Design the adapter between a mast and its antenna. The antenna is 140 mm in diameter and weighs 0.9 kg. It can only be screwed on from below: three M5 threads, 12 mm deep, at 45 mm radius. A coaxial plug, 12 mm across, hangs 14 mm below its base in the centre. The mast's top is flat, 176 mm in diameter, with three M5 threads at 76 mm radius, turned 60 degrees from the antenna's, and a 48 mm cable hole in the middle. Everything is centred on one axis. The adapter must lie flat on the mast, and come off with the antenna still on it. It sees sea water to 3000 m, sun and wave slap. Two a year will do.

Two rings of screws solve the access: the antenna is fixed to the plate on the bench, then the plate to the mast from above.

The plate is turned from black acetal rod, which stands sea water without paint and forms no couple with stainless screws. It must be black: uncoloured acetal chalks and cracks in the sun, and carbon black shields it. It is 180 mm in diameter, 2 mm proud of the mast all round. At 16 mm thick it takes in the 14 mm plug, which hangs in a 20 mm bore and stays clear of the mast.

The three inner holes are countersunk from below, so that their heads don't lift the plate off the mast. The three outer ones are plain. Their 8.5 mm screw heads clear the antenna's edge by 76 − 4.25 − 70 = 1.75 mm, so a key reaches them with the antenna on.

The part in build123d (millimetres):

```python
"""Antenna plate."""

import math
from collections import namedtuple
from functools import cache
from build123d import *

FLAT_REACH = 16
ANTENNA_PLATE_T = 16
Z = Vector(0, 0, 1)
CLEAR = {3: 3.4, 4: 4.5, 5: 5.5, 6: 6.6, 8: 9, 10: 11, 12: 13.5, 16: 17.5}
SUNK_BY = 0.25  # a countersunk head under its face
Bore = namedtuple("Bore", "at way d deep sink tap pitch thread ream", defaults=(0, 0, 0, 0, False))


def sin(a):
    return math.sin(math.radians(a))


def cos(a):
    return math.cos(math.radians(a))


def tan(a):
    return math.tan(math.radians(a))


def polar(r, a, z=0):
    return Vector(r * cos(a), r * sin(a), z)


def circle_of(n, r, z=0, start=0):
    return [polar(r, start + 360 * k / n, z) for k in range(n)]


def facing(at, way):
    return Plane(Vector(at), z_dir=Vector(way)).location


def plain(points, way, d, deep, sink=0):
    return [Bore(Vector(p), Vector(way), d, deep, sink) for p in points]


def clear(points, way, size, deep, sunk=False):
    return plain([Vector(p) + Vector(way) * SUNK_BY * sunk for p in points], way, CLEAR[size], deep, 2.24 * size * sunk)


def corners(points):
    """An outline's points, each with the middle of the arc that leads to it, if any. A third number is a chamfer, or if negative a radius."""
    out = []
    for k, p in enumerate(points):
        here = Vector(*p[:2])
        if len(p) == 2:
            out.append((here, None))
            continue
        back, on = ((Vector(*points[j % len(points)][:2]) - here).normalized() for j in (k - 1, k + 1))
        half = back.get_angle(on) / 2
        cut = p[2] if p[2] > 0 else -p[2] / tan(half)
        middle = None if p[2] > 0 else here + (back + on).normalized() * -p[2] * (1 / sin(half) - 1)
        out += [(here + back * cut, None), (here + on * cut, middle)]
    return out


def outline(points, plane=Plane.XY):
    marks = corners(points)
    edges = [Edge.make_three_point_arc(a, via, b) if via else Edge.make_line(a, b) for (a, _), (b, via) in zip(marks, marks[1:] + marks[:1]) if (b - a).length > 1e-6]
    face = Face(Wire(edges))
    return plane * (face if face.normal_at().Z > 0 else -face)


@cache
def hole_shape(d, deep, sink, tap, thread):
    mouth = max(d, sink, tap) / 2
    side = [(mouth, 0), (d / 2, (d - sink) / 2)] if sink else [(mouth, -thread), (d / 2, -thread)] if tap and thread < deep else []
    wall = mouth if tap and thread >= deep else d / 2
    lead = min(mouth, 12) if d < 45 else 0
    return Solid.revolve(outline([(0, lead), (mouth, lead), *side, (wall, -deep), (0, -deep - 0.3 * d)], Plane.XZ), 360, Axis.Z).rotate(Axis.Z, 20)


def drill(holes):
    if holes:
        add([facing(h.at, -h.way) * hole_shape(h.d, h.deep, h.sink, h.tap, h.thread) for h in holes], mode=Mode.SUBTRACT)


ANTENNA_PLATE_SCREW_R, ANTENNA_SCREW_R = 76, 45
ANTENNA_PLATE = [(10, 0), (90, 0, 1), (90, ANTENNA_PLATE_T, 2), (10, ANTENNA_PLATE_T)]
ANTENNA_PLATE_TOP_HOLES = clear(circle_of(3, ANTENNA_PLATE_SCREW_R, ANTENNA_PLATE_T), -Z, 5, ANTENNA_PLATE_T + 1)
ANTENNA_PLATE_FOOT_HOLES = clear(circle_of(3, ANTENNA_SCREW_R, 0, 60), Z, 5, ANTENNA_PLATE_T + 1, True)
profile = ANTENNA_PLATE
holes = ANTENNA_PLATE_TOP_HOLES + ANTENNA_PLATE_FOOT_HOLES
flats = ()
flats_to = 0

with BuildPart() as part:
    revolve(outline(profile, Plane.XZ), Axis.Z)
    for h in flats:
        way = math.copysign(1, flats_to - h.at.Z)
        with BuildSketch(Plane(h.at - Z * way * FLAT_REACH, -h.way, Z * way)):
            Rectangle(10, 40, align=(Align.MIN, Align.CENTER))
        extrude(amount=abs(flats_to - h.at.Z) + FLAT_REACH, mode=Mode.SUBTRACT)
    drill(holes)

result = part.part
```
